- Beam under one end of a transformer's core frame, between two posts above and two rubber pads below. It must not pass hum to the floor.
- Datum: a front-to-back line through the posts and pads, at its middle, level with the pads' tops.
- Posts: 30 mm square, 97 to front and rear, feet 60 up. An M10 tie rod runs down through each and takes a nut below the post.
- Pads: 40 wide, 50 long, 165 to front and rear. An M12 hold-down bolt rises through each. On it come a rubber ring and washer, 37 across, and a nut that is tightened from above.
- Load: a quarter of 280 kg on each pad.
- Room: nuts on the cabinet wall begin 25 outward of the line, and the ends of their M6 screws reach in to 17, at 23 up; air slots in the floor begin 49 inward.
- Quantity: 600 a year.

The rail has to take the posts on top, the pads below and a nut inside, so it is a channel, 60 high, 50 wide and 380 long. It opens outward, where the rod nuts can be reached. It is laser-cut from 4 mm S235, bent, and painted after the posts are welded on.

The top flange is only 284 long, and beyond it the web slopes down to 26 mm at the ends. That clears the way for a socket over the hold-down nuts. The holes below are 16 mm, 2 mm clear of the M12 bolt all round, so only rubber links the two.

Each pad pushes up with 280 × 9.81 / 4 = 690 N, 28 mm from the web's middle. If only the 50 mm over the pad resists, that makes 690 × 28 / (50 × 4² / 6) = 145 MPa, below 235. A 3 mm sheet would see 258.

The flange tips end with the pads, 5 clear of the wall's nuts, whose screws reach into the open side.

The part in OpenSCAD (millimetres):

```openscad
// Mounting rail. Channel whose top flange is cut back at both ends, so that a socket reaches the hold-down nuts from above.
// The origin lies under the middle of its width, 5 inward of the brief's datum; +x points outward.

$fn = 96;
eps = 0.01;

SIDES = [-1, 1];
CLEAR_M10 = 11;
FOOT_X = 322;
FRAME_T = 4;
PAD_W = 40;
PAD_Y = 165;
RAIL_W = 50;
RAIL_H = 60;
RAIL_L = 380;
RAIL_HOLE = 16;
RAIL_TOP_L = 284;
RAIL_COPE = 16;
RAIL_COPE_R = 10;
RAIL_END_H = 26;
RAIL_X = FOOT_X + (PAD_W - RAIL_W) / 2;  // its tips end with the pads, and come down 5 clear of the pan's clinch nuts
TIE_X = FOOT_X;
TIE_Y = 97;

top = RAIL_TOP_L / 2;
end = RAIL_L / 2;

module rounded(size, r) {
    offset(r = r) offset(delta = -r) square(size);
}

// Section of a formed channel with its web on x = 0, open toward +x; the inside radius is t.
module channel(width, height, t) {
    intersection() {
        difference() {
            rounded([2 * width, height], 2 * t);
            translate([t, t]) rounded([2 * width, height - 2 * t], t);
        }
        translate([-eps, -eps]) square([width + eps, height + 2 * eps]);
    }
}

// Side view of the cut at one end; it runs on past the rail, so that only its inner corner rounds the web.
module cope() {
    over = 2 * RAIL_COPE_R;
    slope = (RAIL_H - RAIL_COPE - RAIL_END_H) / (end - top);
    offset(r = RAIL_COPE_R) offset(delta = -RAIL_COPE_R)
        polygon([
            [top, RAIL_H + over],
            [top, RAIL_H - RAIL_COPE],
            [end + over, RAIL_END_H - slope * over],
            [end + over, RAIL_H + over]
        ]);
}

module hole(d) {
    translate([0, 0, -eps]) cylinder(d = d, h = FRAME_T + 2 * eps);
}

difference() {
    rotate([90, 0, 0])
        linear_extrude(RAIL_L, center = true)
            translate([-RAIL_W / 2, 0]) channel(RAIL_W, RAIL_H, FRAME_T);

    for (m = [0, 1])
        mirror([0, m, 0])
            rotate([90, 0, 90])
                linear_extrude(RAIL_W + 2, center = true) cope();

    for (s = SIDES) {
        // stays clear of the hold-down bolt, so that hum isn't passed on
        translate([FOOT_X - RAIL_X, s * PAD_Y, 0]) hole(RAIL_HOLE);
        translate([TIE_X - RAIL_X, s * TIE_Y, RAIL_H - FRAME_T]) hole(CLEAR_M10);
    }
}
```
